Three joints of a small robot arm each run on a pair of 25 × 32 × 4 ball bearings. We need the part that takes the play out of a pair by pushing on the upper inner ring. Assemblers set it by feel, without tools, and it has to stay where they leave it.

Heights count from the ring's upper face. The aluminium shaft has an M25 × 0.5 external thread, full from 0.5 to at least 2.65 mm. The driven link's face can be as low as 3.0 mm. The inner ring is 27.4 mm across outside; the outer ring starts at 29.6 mm and stands still, level with it. Moulded lugs pass round at a radius of 16.2 mm. Allow for 100 N of thrust. That's 9,000 a year, used indoors and dry.

Setting by feel calls for a fine thread and a rim that fingers can turn, so this is a knurled ring nut. It is turned from 6061-T6, threaded M25 × 0.5. Thread locker holds the setting, which saves a second nut for which there is no height.

The ring is 30 mm across and 2.8 mm high. That leaves 1.2 mm to the passing lugs and 0.2 mm under the driven link.

It overlaps the still outer ring, so its underside is stepped: only a land 27 mm across and 0.2 mm high touches the bearing, inside the inner ring's 27.4 mm.

The shaft offers 2.15 mm of full thread. Taking half of it as metal in shear gives π × 25 × 2.15 × 0.5 = 84 mm², so 100 N is 1.2 MPa, and the short thread is no concern.

The part in CadQuery (millimetres):

```python
"""Small ring nut. The knurl on its rim and the thread in its bore are not drawn."""

import cadquery as cq

BORE = 25
HEIGHT = 2.8
WALL = 2.5
LAND = (1, 0.2)  # of a shoulder or nut, so that it touches only an inner ring: width and height

bore, land, outside = BORE / 2, BORE / 2 + LAND[0], BORE / 2 + WALL

# A profile of (radius, z), revolved about z.
nut = (
    cq.Workplane("XZ")
    .polyline([(bore, 0), (land, 0), (land, LAND[1]), (outside - 0.2, LAND[1]), (outside, LAND[1] + 0.2), (outside, HEIGHT), (bore, HEIGHT)])
    .close()
    .revolve(360, (0, 0, 0), (0, 1, 0))
)

result = nut
```
